A satellite receiver on a drone stands on top of a thin mast, and this part joins the two. The receiver is a 50 g disc with a flat underside of 61 mm; its 2.5 mm lead comes out of that underside, 12 mm from the centre. The mast is a carbon tube, 6 mm outside, square to the disc and on its axis. Its end may come no nearer than 3 mm to the receiver. The mast is folded by hand for transport and shakes with the rotors in flight, outdoors. We build 600 a year.

Only 50 g rests on it, so weight and a good glue joint matter more than strength. At 600 a year it is printed in PA12 powder and needs no mould.

The top is a 61 mm dish that supports the receiver's whole underside for bonding. It is only 2 mm thick, with a rim 3 mm deep that stiffens the edge.

A neck about 10 mm across reaches 14 mm below the receiver. Its bore is 6.3 mm, which leaves room for glue round the 6 mm tube, and 11 mm deep. That keeps the tube's end 3 mm from the receiver and gives π × 6 × 11 = 207 mm² of bond. The neck flares into the dish, where the shaking bends it most. A 3.4 mm hole, 12 mm off the axis, lets the lead straight down.

The model, in build123d:

```python
"""Puck seat. Heights are from the drone's deck, 33 mm below the mast tube's lower end: the receiver's underside lies at z = 146, and the neck points down."""

from build123d import *

MAST_D = 6
MAST_ROD = (33, 143)
PUCK_D, PUCK_Z = 61, (146, 158)
PUCK_LEAD = 12
COLLAR_PLAY = 0.3
CUT = Mode.SUBTRACT
UP = (0, 0, 1)


def outline(points, plane=Plane.XY, radius=0):
    clockwise = sum(a[0] * b[1] - a[1] * b[0] for a, b in zip(points, [*points[1:], points[0]])) < 0
    with BuildSketch(plane) as sketch:
        Polygon(*(reversed(points) if clockwise else points), align=None)
        if radius:
            fillet(sketch.vertices(), radius)
    return sketch.sketch


def discs(points, d, plane=Plane.XY):
    with BuildSketch(plane) as sketch:
        with Locations(*points):
            Circle(d / 2)
    return sketch.sketch


def lathe(section, plane=Plane.XY, mode=Mode.ADD):
    """Revolves a half section of (radius, height) about the plane's normal."""
    side = Plane(plane.origin, x_dir=plane.x_dir, z_dir=-plane.y_dir)
    revolve(outline(section, side), Axis(plane.origin, plane.z_dir), mode=mode)


def peg(d, start, end, mode=Mode.ADD, taper=0):
    way = Vector(end) - Vector(start)
    extrude(discs([(0, 0)], d, Plane(start, z_dir=way)), amount=way.length, taper=taper, mode=mode)


def seat(d, mouth, way, depth, lead=0.5):
    """A blind bore with a lead-in."""
    lathe([(0, 0), (d / 2 + lead, 0), (d / 2, lead), (d / 2, depth), (0, depth)], Plane(mouth, z_dir=way), CUT)


r, z = PUCK_D / 2, PUCK_Z[0]
with BuildPart() as dish:
    lathe([(0, z - 14), (4.6, z - 14), (5, z - 4), (9, z - 2), (r - 2, z - 2), (r - 1.6, z - 3), (r - 0.6, z - 3), (r, z), (0, z)])
    seat(MAST_D + COLLAR_PLAY, (0, 0, z - 14), UP, MAST_ROD[1] - z + 14, 0.3)
    peg(3.4, (0, PUCK_LEAD, z), (0, PUCK_LEAD, z - 4), CUT)

result = dish.part
```
